- Job: carries the two track gearmotors of a robot inside its hull until they are bolted to the side walls.
- Datum: the hull's flat inner floor, at mid-width. The side walls stand 526 mm apart.
- Above it lie two reducers with square 140 mm frames. Once bolted up, their undersides are 63 mm above the floor; each reaches from 122 to 262 mm off the middle.
- The support stands 35 mm ahead of the reducers' output axis. The floor starts to bend upward 23 mm behind the middle of the support's thickness.
- Load: each gearmotor weighs 33 kg, shared with another support under the motors.
- The final position of the reducers is set by the side walls alone.
- The chamber must hold an inner explosion of 6.5 bar; its steel floor is 12 mm thick.
- 60 a year.

Together with the other support, this one has to hold about 65 kg for a while and then stay out of the way. One upright plate does this for both sides. It is laser-cut from 12 mm S355, like the floor, and welded in.

It is 62.4 mm high, which leaves 0.6 mm under the bolted reducers. They can slide about on its edge during assembly, but their own faces decide where they end up. A plate as high as the reducers' undersides could hold them off their seats after a little weld distortion.

The plate runs the full 526 mm from wall to wall. Two short blocks would carry the weight as well, but the long one needs no positioning across the hull, and it also stiffens the floor against the explosion load. Its outline is a plain rectangle, so it needs no machining.

The part in FreeCAD (millimetres):

```python
"""Drive rib, drawn lying flat: y points up in the hull, whose inner floor is at y = 142, and z runs through the plate's thickness."""

import FreeCAD as App
import Part
from FreeCAD import Vector

HULL_HALF = 275
SIDE_T = 12
ROOM_HALF = HULL_HALF - SIDE_T
FLOOR_Z = 142
BULKHEAD_T = 12
RIB_GAP = 0.6
SPROCKET = (465, 275)
REDUCER_W = 140

frame_size = REDUCER_W

rib = Part.makeBox(
    2 * ROOM_HALF,
    SPROCKET[1] - frame_size / 2 - RIB_GAP - FLOOR_Z,
    BULKHEAD_T,
    Vector(-ROOM_HALF, FLOOR_Z, 0),
)

result = rib
Part.show(result)
```
